Two rolls at 120 mm centres push wet polyester tow into a crimping chamber, and this part is the wearing rim of one of them: 20 mm wide between side plates 20.1 mm apart, and 0.05 mm clear of the opposite roll when bare. It sits on a steel core 90.09 mm across and 19.4 mm wide, which has a 94 mm collar over its last 1.5 mm on the drive side and, in the middle, a groove 6 mm wide with cooling water at 3 bar that the rim must close. It carries 8.7 kN across its width and 36 N m at 530 rpm, is reground by up to 0.8 mm on the diameter, and is needed 80 times a year.

The tread rubs on tow all day in the wet, so I choose 440C at 55 HRC. It is turned, hardened and ground in the bore; tread and faces are ground on the shaft, so they run true to it.

The 90 mm bore gives 0.09 mm of interference, or 200,000 x 0.09/180 x (1 - (90/120)²) = 44 N/mm². That seals the groove and, at a friction of 0.1, holds about 600 N m against the 36 needed. The bore's hoop stress is 44 x 3.57 = 157 N/mm². Heated to 240 °C, the bore grows by 90 x 220 x 0.0000102 = 0.20 mm and drops over the core.

A recess 95 mm across and 1.8 mm deep takes the collar, which sets the tyre endwise with 0.3 mm standing proud on each side. The outside is 119.95 mm, which makes the 0.05 mm gap at 120 mm centres. The wall of 15 mm loses only 0.4 mm to regrinding.

CAD program (FreeCAD, mm):

```python
"""Roll tyre. Tread and faces have the sizes that they are ground to after shrinking."""

import FreeCAD as App
import Part
from FreeCAD import Vector

ROLL_D, ROLL_W = 120, 20
NIP_GAP = 0.05  # between the bare rolls, at centres ROLL_D apart
CORE_D = 90
CORE_W = ROLL_W - 0.6  # only the tyre runs close to the side plates
COLLAR_D, COLLAR_AT, COLLAR_PLAY = 94, CORE_W / 2 - 1.5, 1  # the hot tyre is dropped against this collar
CHAMFER = 0.5


face, recess = ROLL_W / 2, COLLAR_D + COLLAR_PLAY
core_r, tread_r, recess_r = CORE_D / 2, (ROLL_D - NIP_GAP) / 2, recess / 2

profile = Part.makePolygon([
    Vector(core_r, 0, -face + CHAMFER),
    Vector(core_r + CHAMFER, 0, -face),
    Vector(tread_r, 0, -face),
    Vector(tread_r, 0, face),
    Vector(recess_r, 0, face),
    Vector(recess_r, 0, COLLAR_AT),
    Vector(core_r + CHAMFER, 0, COLLAR_AT),
    Vector(core_r, 0, COLLAR_AT - CHAMFER),
    Vector(core_r, 0, -face + CHAMFER),
])
tyre = Part.Face(profile).revolve(Vector(0, 0, 0), Vector(0, 0, 1), 360)

recess_corner = [
    e for e in tyre.Edges
    if isinstance(e.Curve, Part.Circle)
    and abs(e.Curve.Radius - recess_r) < 1e-4
    and abs(e.Curve.Center.z - COLLAR_AT) < 1e-4
]
tyre = tyre.makeFillet(COLLAR_PLAY / 2, recess_corner)

result = tyre
Part.show(result)
```
